- One face of a target drone's flap. The same piece must serve as the upper face on the right and, turned over, the lower face on the left: 200 a year.
- Datum: hinge line, from the flap's inner end. The flap is 303 mm long across the span, and its hinge line is swept 11.5°, forward toward the wing tip.
- Outside shape: round nose of radius 9.4 on the hinge line, then flat to a trailing edge 1.2 thick, 106 mm behind at the inner end and 104 mm at the outer.
- Three hinges at 41, 158 and 268 mm across the span, with knuckles 7 mm wide.
- A drive shaft of 10 mm lies on the hinge line for the first 32 mm. The flap is pushed onto it from behind.
- An inner core supports the face at most 49 mm apart.
- Air load about 4 kPa; sun, 70 °C.

Because the section is symmetric, one form fits two places, and the two flaps need only this skin and its mirror image.

With support every 49 mm, a 0.95 mm wall bends to about 5 MPa under 4 kPa. I vacuum form it from 1 mm polycarbonate sheet, which also keeps weight off the hinge line's rear. It is painted, because bare polycarbonate turns brittle in the sun. Two formed walls would make the trailing edge about 2 mm thick, so the last 5 mm are sanded flat inside, down to the joint plane. That leaves 0.5 mm of each skin at the edge, and with the glue between them the two close there to the full 1.2 mm.

The router then cuts three notches, 8.5 mm wide, for the 7 mm hinge knuckles. They reach 4.2 mm behind the hinge line.

For the first 37 mm the nose is cut away from 5.5 mm ahead of the hinge line. That opens about 13 mm of height at the front, enough for the 10 mm shaft to enter as the flap is pushed on.

The model, in CadQuery:

```python
"""Flap skin. The upper skin on the right and, turned over, the lower one on the left.

Drawn in place on the right wing, in the panel's axes: x outward from the aircraft's centre line, y forward from its tail tip, z up from the wing's chord plane.
The brief's datum, the hinge line at the flap's inner end, lies at x = 128, y = 593.2, z = 0. The hinge's axes have x outward along the hinge line.
"""

import math
import cadquery as cq

LENGTH = 3400
BODY_R = 120
BUTT = 0.08
WING_ROOT, WING_TIP = (110, 1724, 481, 68), (687, 847, 603, 20)
FOIL = 1.0585  # brings the section v - v^4 to half the thickness
SWEEP = 11.5
PIVOT, INNER, OUTER, HINGES = (63, 580), 128, 431, (169, 286, 396)
EDGE_T = 1.2
SURFACE_SKIN = 0.95
NOTCH_W, NOTCH_DEPTH, ROUTED_R = 8.5, 4.2, 3.2
SHAFT_RELIEF = 5.5  # along the shaft, the skins end that far ahead of the hinge line
SHAFT_END = 98


def sin(angle):
    return math.sin(math.radians(angle))


def cos(angle):
    return math.cos(math.radians(angle))


hinge_axes = cq.Plane(origin=(*PIVOT, 0), xDir=(cos(SWEEP), sin(SWEEP), 0), normal=(0, 0, 1))


def along_hinge(s):
    return (s - PIVOT[0]) / cos(SWEEP)


def section(s):
    """Leading edge, trailing edge and thickness at s along the span."""
    share = (s - WING_ROOT[0]) / (WING_TIP[0] - WING_ROOT[0])
    return [a + (b - a) * share for a, b in zip(WING_ROOT[1:], WING_TIP[1:])]


def half(s, y):
    """Height of the skin's outer face above the chord plane."""
    lead, trail, thick = section(s)
    v = math.sqrt(max(lead - y, 0) / (lead - trail))
    return FOIL * thick * (v - v**4) + EDGE_T / 2 * v**2


def surface_section(u, inset=0, edge=EDGE_T):
    """A round nose on the hinge line and a wedge to the trailing edge; with inset, a face under it, which ends where it is edge thick."""
    at = hinge_axes.toWorldCoords((u, 0, 0))
    r, chord = half(at.x, at.y), 100
    for _ in range(4):
        chord = (at.y - section(at.x + chord * sin(SWEEP))[1]) / cos(SWEEP)
    chord *= (r - inset - edge / 2) / (r - EDGE_T / 2)
    r -= inset
    return (
        cq.Workplane("YZ", origin=(u, 0, 0))
        .moveTo(0, r)
        .threePointArc((r, 0), (0, -r))
        .lineTo(-chord, -edge / 2)
        .lineTo(-chord, edge / 2)
        .close()
        .val()
    )


def surface_body(inset=0, edge=EDGE_T):
    """Longer than the surface at both ends."""
    ends = along_hinge(INNER) - 30, along_hinge(OUTER) + 30
    body = cq.Solid.makeLoft([surface_section(u, inset, edge) for u in ends], True)
    return cq.Workplane(obj=body).rotate((0, 0, 0), (0, 0, 1), SWEEP).translate((*PIVOT, 0))


# What the router takes off the skin: the hinges' notches, and room for the shaft
notches = (
    cq.Workplane(hinge_axes)
    .pushPoints([(along_hinge(s), -NOTCH_DEPTH) for s in HINGES])
    .box(NOTCH_W, 30, 4 * BODY_R, centered=(True, False, True))
    .edges("|Z")
    .fillet(ROUTED_R)
)
shaft_room = (
    cq.Workplane(hinge_axes)
    .center(SHAFT_END + 5 - 60, SHAFT_RELIEF)
    .box(60, 60, 4 * BODY_R, centered=(False, False, True))
    .edges("|Z")
    .fillet(ROUTED_R)
)

span = cq.Workplane("XY", origin=(INNER, 0, BUTT)).box(
    OUTER - INNER, LENGTH, BODY_R - BUTT, centered=False
)

result = (
    surface_body()
    .intersect(span)
    .cut(surface_body(SURFACE_SKIN, BUTT))
    .cut(notches)
    .cut(shaft_room)
)
```
